Wires run through the middle of a robot joint whose motor shaft spins at 3,030 rpm. They need a guard that turns slowly with the joint's output and also carries the ring of the joint's angle sensor. Heights are from the link's rim, z 0, output toward +z.

- Motor shaft bore: Ø11.5.
- Output flange: Ø10.5 hole, widened to Ø12 from z 35.5 to its top at 38.5. The guard is bonded here and goes in from this side.
- Sensor ring: bore Ø10, front face at z −48, back at −53.3, held by one M2 set screw. It is fitted from behind.
- Steady bush: bore Ø10.1, z −54 to −58.
- Inside: a Ø7.8 plastic liner, and at the output end a rubber grip made for a Ø8 hole.
- No load but the wires' twist.
- 2,000 a year, two in each robot.

Everything here is round and on one axis, so it is a turned tube of 6061-T6, 97 long, with a Ø8 bore for liner and grip.

The main length is Ø10.46. That leaves 0.52 a side to the spinning shaft and a wall of 1.23. At the output end a head, Ø11.96 and 3 high, drops into the flange's recess, which sets the tube's depth while the bond cures.

Behind the shaft the tube steps down to Ø9.96 at z −48. The sensor ring slides on from the tail and stops against this step, so its height needs no adjusting. The same diameter then runs in the steady bush with 0.14 of play and ends 0.5 beyond it, at z −58.5. Without the bush the long tail would hang from the bond alone, and the ring would wobble.

Both bore ends are chamfered, so the liner and the wires go in without catching.

The model, in CadQuery:

```python
"""Cable tube 20."""

import cadquery as cq

PLAY = 0.04
EDGE = 0.3
LEAD_IN = 0.5

FLANGE_T = 4.5
TUBE_BORE, TUBE_D, TUBE_TAIL_D, TUBE_HEAD_D, TUBE_HEAD_H = 8, 10.5, 10, 12, 3
BUSH_L = 4
STANDOFF_H = 10
ENCODER_H = 5.5
JOINT_RING_H = 1.5
OUTPUT_T = 7

gear_w = 18
spline_w = 8.5
stack = 18
brake_w = 14

ring_top = FLANGE_T + gear_w
out = ring_top + 0.5 + spline_w  # the gear's output face
plate_z = -stack - 12  # the bearing plate's back
brake_z = plate_z - brake_w  # the brake's back
board_z = brake_z - STANDOFF_H

tail, top = board_z - BUSH_L - 0.5, out + OUTPUT_T
step = brake_z - ENCODER_H + JOINT_RING_H
bore_r = TUBE_BORE / 2
tail_r = (TUBE_TAIL_D - PLAY) / 2
tube_r = (TUBE_D - PLAY) / 2
head_r = (TUBE_HEAD_D - PLAY) / 2

tube = (
    cq.Workplane("XZ")
    .polyline([
        (bore_r, tail), (tail_r, tail), (tail_r, step), (tube_r, step), (tube_r, top - TUBE_HEAD_H),
        (head_r, top - TUBE_HEAD_H), (head_r, top), (bore_r, top),
    ])
    .close()
    .revolve(360, (0, 0, 0), (0, 1, 0))
)
tube = tube.faces("<Z").edges().chamfer(EDGE)
tube = tube.edges(cq.selectors.RadiusNthSelector(-1)).edges("<Z").chamfer(EDGE)
tube = tube.faces(">Z").edges(cq.selectors.RadiusNthSelector(0)).chamfer(LEAD_IN)

result = tube
```
